Inside the rover's body a level bar swings about a vertical pivot and makes two rolling axles move in opposite directions. Its stiffness keeps the body upright: 1 mm of bend at the ends lets the body lean about 0.6°.

From the pivot, a link's M8 bolt stands 329 mm out on each side. The pivot hub has a 40 mm spigot, a 60 mm flange under the bar and four M4 threads on a 50 mm circle, at 45° to the bar. A sensor needs a 6 mm magnet, 3 mm thick, in the bar's underside 120 mm from the pivot.

The bar swings ±2.8°. Upright posts, 15 mm wide, stand 212 mm along the bar on either side of the pivot; their faces are 31 mm to one side of its centre line. Each link pushes with up to 250 N, square to the bar and in its plane. The body is dry and mostly free of sand. We make one a year.

Stiffness in the plane of swing matters, and bending grows towards the pivot, so the bar tapers from 44 mm at the root to 20 mm at the links. I mill it from 12 mm flat 6061 bar.

Under 250 N the ends bend about 0.7 mm, a lean of 0.4°. A parallel bar 20 mm wide would bend 4 mm, or 2.3°. One 44 mm wide all along would hit the posts: 22 mm of half width plus 10 mm of swing is more than 31. The taper clears them by about 6 mm.

The stress beside the 60 mm eye is 250 N × 299 mm / 3,495 mm³ = 21 MPa. The eye matches the hub's flange, and 8 mm fillets lead into it.

The 40 mm bore centres on the spigot. The link holes are 8.1 mm to limit play, and the magnet is glued into a 6.1 mm hole.

CAD program (CadQuery, mm):

```python
"""Differential bar."""

import cadquery as cq

CLEARANCE = {2: 2.4, 2.5: 2.9, 3: 3.4, 4: 4.5, 5: 5.5, 6: 6.6, 8: 9}  # ISO 273 medium
LEAD = 0.5  # lead-in of seats and spigots
WHEELBASE = 690
LEVER_X = -16
BAR_T = 12
BAR_END_W = 20
BAR_ROOT_W = 44
BAR_EYE_D = 60
BAR_ARM = WHEELBASE / 2 + LEVER_X
BAR_ENDS = [(-BAR_ARM, 0), (BAR_ARM, 0)]
BAR_HUB_D = 40
SENSOR_X = 120
LINK_BLEND = 8

end, root = BAR_END_W / 2, BAR_ROOT_W / 2
taper = (
    cq.Workplane("XY")
    .moveTo(-BAR_ARM, -end)
    .lineTo(0, -root)
    .lineTo(BAR_ARM, -end)
    .threePointArc((BAR_ARM + end, 0), (BAR_ARM, end))
    .lineTo(0, root)
    .lineTo(-BAR_ARM, end)
    .threePointArc((-BAR_ARM - end, 0), (-BAR_ARM, -end))
    .close()
    .extrude(BAR_T)
)
eye = cq.Workplane("XY").circle(BAR_EYE_D / 2).extrude(BAR_T)
bar = (
    taper.union(eye)
    .edges("|Z")
    .edges(cq.selectors.BoxSelector((-BAR_EYE_D, -BAR_EYE_D, -1), (BAR_EYE_D, BAR_EYE_D, BAR_T + 1)))
    .fillet(LINK_BLEND)
)
bar = bar.faces(">Z").workplane(origin=(0, 0, 0)).hole(BAR_HUB_D)
bar = bar.faces("<Z").edges(cq.selectors.NearestToPointSelector((0, 0, 0))).chamfer(LEAD)
bar = (
    bar.faces(">Z").workplane(origin=(0, 0, 0))
    .polarArray(25, 45, 360, 4)
    .hole(CLEARANCE[4])
)
bar = bar.faces(">Z").workplane(origin=(0, 0, 0)).pushPoints(BAR_ENDS).hole(8.1)
bar = bar.faces(">Z").workplane(origin=(0, 0, 0)).pushPoints([(SENSOR_X, 0)]).hole(6.1)  # magnet

result = bar
```
